On a six-armed spraying aircraft, struts run between neighbouring arms and carry the landing gear. At each side arm two of these struts meet, and a bracket under the arm must join them to it.

Datum: a point on the arm's axis; x outward, z up.

- Arm: round tube, 30 mm, not to be drilled.
- An upper strap closes over the tube at x = 0. Its level ears start at z = 0.5 and have M3 clearance holes at y = ±21.
- Struts: 14 mm square. Their axes lie at z = -10.5, cross the arm's line at x = 6 and leave at 120 degrees from outward, one to each side. Each begins 28 mm from the crossing and has a level M3 cross hole at 34 mm.
- Each strut brings at most 34 N upward in a hard landing, and less downward in flight.
- Struts are exchanged with hand tools.
- Spray and washing water.
- 800 a year.

The tube may not be drilled, so the bracket is the lower half of a clamp: a cradle of 15 mm radius under the arm, with M3 threads 9 mm deep at y = ±21 for the strap. Its top stops at z = -0.5, which leaves a 1 mm gap to the strap, so the screws squeeze the tube and not each other's faces.

To each side a jaw follows its strut. The slot is 14.2 mm wide and open at the top, so a strut drops in from above and one cross bolt holds it. Cheeks of 2.9 mm and a floor of 2.5 mm surround it; with 34 N a strut they are lightly loaded. The slot starts 24.5 mm from the crossing, short of the strut's end, so its rounded corners stay clear.

The block is 20 mm long over the tube and has 5 mm of metal beneath it. At 800 a year I mill it from 6061-T6 and anodise it, with no casting tool.

CAD program (OpenSCAD, mm):

```openscad
// Side saddle.

$fn = 96;

ARM_PITCH = 60;
TUBE_D = 30;
M3 = 3;
M3_CLEAR = 3.4;
STRAP_R = 234;
STRAP_GAP = 0.5;
STRAP_SCREW = 21;
SADDLE_FROM = 220;
SADDLE_TO = 240;
SADDLE_DEPTH = 20;
TAP_DEPTH = 9;
BRACE_APEX = 240;
BRACE_DROP = 10.5;
BRACE_W = 14;
JAW_ROOT = 24.5;
BRACE_BOLT = 34;
JAW_END = 41;
JAW_W = 20;
JAW_R = 3.5;
BRACE_PLAY = 0.2;

eps = 0.01;
sides = [1, -1];

inner = SADDLE_FROM - STRAP_R;
outer = SADDLE_TO - STRAP_R;

function xy(p) = [p[0], p[1]];
function unit(v) = v / norm(v);

// The arc of radius r that rounds corner b between its neighbours a and c.
function arc(a, b, c, r) =
    let (
        u = unit(a - b),
        v = unit(c - b),
        half = acos(u * v) / 2,
        centre = b + unit(u + v) * r / sin(half),
        start = b + u * r / tan(half) - centre,
        from = atan2(start[1], start[0]),
        sweep = (180 - 2 * half) * sign(cross(b - a, c - b)),
        n = ceil($fn * abs(sweep) / 360)
    )
    [for (i = [0:n]) centre + r * [cos(from + sweep * i / n), sin(from + sweep * i / n)]];

// A profile through corners [x, y, radius], counter-clockwise.
module outline(corners) {
    n = len(corners);
    polygon([
        for (i = [0:n - 1])
            each arc(xy(corners[(i + n - 1) % n]), xy(corners[i]),
                     xy(corners[(i + 1) % n]), corners[i][2])
    ]);
}

// In a saddle's own place: x runs along the brace that leaves on that side.
module brace_line(side) {
    translate([BRACE_APEX - STRAP_R, 0, -BRACE_DROP])
        rotate([0, 0, side * 2 * ARM_PITCH])
            children();
}

// A corner of the jaw's end: s = -1 towards outer, 1 towards inner.
function tip(s) =
    let (a = 2 * ARM_PITCH)
    [BRACE_APEX - STRAP_R + JAW_END * cos(a) - s * JAW_W / 2 * sin(a),
     JAW_END * sin(a) + s * JAW_W / 2 * cos(a)];

function flank(side) =
    let (p = tip(-1), q = tip(1))
    [
        [outer, side * (p[1] - (outer - p[0]) * tan(ARM_PITCH)), 4],
        [p[0], side * p[1], 1],
        [q[0], side * q[1], 1],
        [inner, side * (q[1] - (inner - q[0]) * tan(ARM_PITCH)), 7]
    ];

function reversed(list) = [for (i = [len(list) - 1:-1:0]) list[i]];

module block() {
    difference() {
        translate([0, 0, -SADDLE_DEPTH])
            linear_extrude(SADDLE_DEPTH - STRAP_GAP)
                outline(concat(flank(1), reversed(flank(-1))));

        rotate([0, 90, 0])
            cylinder(d = TUBE_D, h = 60, center = true);

        for (side = sides)
            brace_line(side) {
                translate([JAW_ROOT, -(BRACE_W + BRACE_PLAY) / 2, -BRACE_W / 2])
                    linear_extrude(SADDLE_DEPTH)
                        translate([JAW_R, JAW_R])
                            offset(r = JAW_R)
                                square([30 - 2 * JAW_R, BRACE_W + BRACE_PLAY - 2 * JAW_R]);

                translate([BRACE_BOLT, 0, 0])
                    rotate([90, 0, 0])
                        cylinder(d = M3_CLEAR, h = JAW_W + 2 * eps, center = true);
            }

        for (s = sides)
            translate([0, s * STRAP_SCREW, -STRAP_GAP - TAP_DEPTH])
                cylinder(d = M3, h = TAP_DEPTH + eps);
    }
}

block();
```
